A training arm picks up its payload by closing three 4 mm wire ropes round a pin and pulling it in with up to 5.6 kN; one pin is needed a year. The pin stands on a 10 mm plate with a 13.5 mm hole for an M12 × 30 screw, and enters the hand through a 144 mm bore. With the plate drawn home, the ropes' anchors lie on a 79 mm radius, 252 and 264 mm from the plate's face, and the ropes must still pull inward on the pin; it is captured many times in each indoor session.

The ropes need something to catch behind, so the pin is a 19 mm shank with a 40 mm head. It is 230 mm long: the back of the head, 215 mm from the plate, stays outward of the anchors, so the ropes still pull inward at the end of the stroke. The small head leaves 52 mm each way in the bore for imperfect steering.

The ropes bend over the back of the head, which is rounded to R8, since a sharp edge would cut their strands. They also rub at every capture and would wear through paint or plating, so I turn the pin from bare 304 stainless.

Pull alone gives the shank 5,600 / 284 = 20 MPa; the spare strength is for knocks. A 50 mm foot keeps the pin square on the plate, and two cones lead from it to the shank without a sharp step. The M12 thread is 22 mm deep, so the screw engages 20 mm.

CAD program (build123d, mm):

```python
"""Grapple pin."""

import math
from functools import cache
from build123d import *

THREAD_PITCH = {3: 0.5, 4: 0.7, 5: 0.8, 6: 1, 8: 1.25, 10: 1.5, 12: 1.75, 14: 1.5, 16: 2, 20: 2.5, 32: 1.5}  # M14 x 1.5 is the oil port to ISO 9974, M32 x 1.5 a gland's
TAP_DRILL = {3: 2.5, 4: 3.3, 5: 4.2, 6: 5, 8: 6.8, 10: 8.5, 12: 10.2, 14: 12.5, 16: 14, 20: 17.5, 32: 30.5}
DOWN = (0, 0, -1)
PIN_D = 19
PIN_L = 230
PIN_HEAD = (40, 15)
PIN_FOOT = (50, 8)
PIN_HEAD_ROUND, PIN_ROOT = 8, 1.5  # the ropes bend over the one


def facing(point, way):
    """A place at point with its z along way."""
    return Location(Plane(origin=point, z_dir=way))


def chamfered(profile):
    """A turned profile of (r, z), in which (r, z, c) is a corner broken by c."""
    points = []
    for before, (r, z, *c), after in zip(profile[-1:] + profile[:-1], profile, profile[1:] + profile[:1]):
        for other in (before, after) if c else ():
            share = c[0] / math.hypot(other[0] - r, other[1] - z)
            points.append((r + (other[0] - r) * share, z + (other[1] - z) * share))
        points += [] if c else [(r, z)]
    return points


def half_section(profile):
    """The sketch that is revolved about z."""
    return Face(Wire.make_polygon([(r, 0, z) for r, z in chamfered(profile)]))


@cache
def drill_body(steps):
    """What drills of (diameter, depth) take out below z = 0, from the largest on; the last leaves its point."""
    profile, top = [(0, 0)], 0
    for d, depth in steps:
        profile += [(d / 2, -top), (d / 2, -depth)]
        top = depth
    return Solid.revolve(half_section([*profile, (0, -top - 0.3 * steps[-1][0])]), 360, Axis.Z)


HOLE_TABLE = []  # mouth, the way it looks, steps: of every hole drawn


def drill(way, points, *steps):
    """Holes from points on a face that looks along way; way None: a round face about z."""
    mouths = [(tuple(p), way or (*tuple(p)[:2], 0)) for p in points]
    HOLE_TABLE.extend((*mouth, steps) for mouth in mouths)
    with Locations([facing(*mouth) for mouth in mouths]):
        add(drill_body(steps), mode=Mode.SUBTRACT)


def tap(way, points, m, depth):
    drill(way, points, (m, depth), (TAP_DRILL[m], depth + 3 * THREAD_PITCH[m]))


def grapple_pin_profile():
    return [(0, 0), (PIN_FOOT[0] / 2, 0, 0.5), (PIN_FOOT[0] / 2, PIN_FOOT[1]), (PIN_HEAD[0] / 2, 4 * PIN_FOOT[1]), (PIN_D / 2, 5 * PIN_FOOT[1]),
            (PIN_D / 2, PIN_L - PIN_HEAD[1]), (PIN_HEAD[0] / 2, PIN_L - PIN_HEAD[1]), (PIN_HEAD[0] / 2, PIN_L, 5), (0, PIN_L)]


@cache
def make_grapple_pin():
    with BuildPart() as pin:
        revolve(half_section(grapple_pin_profile()), Axis.Z)
        root, rim = pin.edges().filter_by(GeomType.CIRCLE).filter_by_position(Axis.Z, PIN_L - PIN_HEAD[1], PIN_L - PIN_HEAD[1]).sort_by(SortBy.RADIUS)
        fillet(rim, PIN_HEAD_ROUND)
        fillet(pin.edges().filter_by(GeomType.CIRCLE).sort_by_distance(root @ 0)[0], PIN_ROOT)
        tap(DOWN, [(0, 0, 0)], 12, 22)
    return pin.part


result = make_grapple_pin()
```
